Belt dust from the front pulley of a wafer slide must be kept in until a filter draws it off, at an estimated 8 l/min, with air entering faster than the belt's 250 mm/s; 120 enclosures a year, for a clean room. Measured from the pulley's axis on the deck, the flanges reach 18 mm out, the axle 16.1 mm up and the tensioner plate 44 mm left, and the filter's mouth lies 30 to 44 mm left in a block whose front is 19 mm behind and whose top, 18 mm up, has M3 threads 23 mm behind, 24 and 37 mm left. Around it stand a cover wall 21 mm in front, a post 47 mm left, a stop block 21 mm right, a spine from 13.5 mm left to 12 mm right that begins 18.5 mm behind, and a rail already fitted 20 mm up, while a belt clamp, from 13 mm right outward, comes up to 14.7 mm behind when its stop is set fully forward.

Most of the enclosure already exists: the cover closes the front, and the filter's block and the spine close much of the rear. What is missing is a roof with two sides, a channel that slides in from the front under the fitted rail. It is laser-cut and folded from 5052 sheet and anodised black.

The sheet is 1 mm thick because the room is 3 mm at both sides: between flange and stop block, and between tensioner plate and post. That leaves 1 mm free on each side of the wall. The roof lies from 18 to 19 mm, 1 mm under the rail.

At 8 l/min and 250 mm/s the openings may total 133 000 / 250 = 530 mm². The walls therefore end 0.5 mm above the deck, and the roof 0.5 mm from cover and spine. The right wall stops 13 mm behind the axis, and the roof's corner is cut away there, to let the belt clamp in. A tab at the rear left takes both screws on the block.

The part in FreeCAD (millimetres):

```python
"""Idler cowl. A channel that slides in under the rail's end; the cover closes its front. Origin: on the deck, on the idler's axis."""

import FreeCAD as App
import Part
from FreeCAD import Vector

CLEAR = {2: 2.4, 2.5: 2.9, 3: 3.4, 4: 4.5}
SPINE_X = (-13.5, 12)
SPINE_Y = (40.5, 210)
COVER_T = 1
IDLER_Y = 22
FLANGE_D = 36
JACK_X = -24
MANIFOLD_H = 18
SUCTION_X = -37
COWL_T, COWL_GAP, COWL_PLAY = 1, 0.5, 1  # sheet; off deck, cover and spine; beside the flanges
COWL_HALF = FLANGE_D / 2 + COWL_PLAY + COWL_T
IDLER_COWL_X, IDLER_COWL_Y = -46, (COVER_T + COWL_GAP, 35)  # its left wall; its right one ends before the belt clamp
IDLER_COWL_SCREWS = [(SUCTION_X, 45), (JACK_X, 45)]
COWL_MARGIN = 4.5  # from a screw to the tab's end


def slab(x, y, z):
    """A box between the limits x, y and z."""
    return Part.makeBox(x[1] - x[0], y[1] - y[0], z[1] - z[0], Vector(x[0], y[0], z[0]))


def less(limits, origin):
    return tuple(v - origin for v in limits)


def around(places, origin, *z):
    """Places (x, y) on the deck as seen from a piece's origin, at the height z if one is given."""
    return [(x - origin[0], y - origin[1], *z) for x, y in places]


def rounded_slab(x, y, z, radius):
    """A slab with its two upper edges along y rounded."""
    box = slab(x, y, z)
    edges = [e for e in box.Edges
             if abs(e.CenterOfMass.z - z[1]) < 1e-6 and abs(e.CenterOfMass.y - sum(y) / 2) < 1e-6]
    return box.makeFillet(radius, edges)


IDLER_COWL_TAB = (IDLER_COWL_X + 3 * COWL_T, SPINE_X[0] - COWL_GAP)
IDLER_COWL_EDGES = less((*IDLER_COWL_Y, SPINE_Y[0] - COWL_GAP, IDLER_COWL_SCREWS[0][1] + COWL_MARGIN), IDLER_Y)

t, (front, short, nose, tab) = COWL_T, IDLER_COWL_EDGES

# roof and walls, with square bends of inside radius t
cowl = rounded_slab((IDLER_COWL_X, COWL_HALF), (front, nose), (COWL_GAP, MANIFOLD_H + t), 2 * t)
cowl = cowl.cut(rounded_slab((IDLER_COWL_X + t, COWL_HALF - t), (front - t, nose + t), (0, MANIFOLD_H), t))
cowl = cowl.cut(slab((SPINE_X[1], COWL_HALF + t), (short, nose + t), (0, MANIFOLD_H + 2 * t)))  # room for the belt clamp

cowl = cowl.fuse(slab(IDLER_COWL_TAB, (nose, tab), (MANIFOLD_H, MANIFOLD_H + t)))
for place in around(IDLER_COWL_SCREWS, (0, IDLER_Y), MANIFOLD_H):
    cowl = cowl.cut(Part.makeCylinder(CLEAR[3] / 2, t, Vector(*place)))

result = cowl.removeSplitter()
Part.show(result)
```
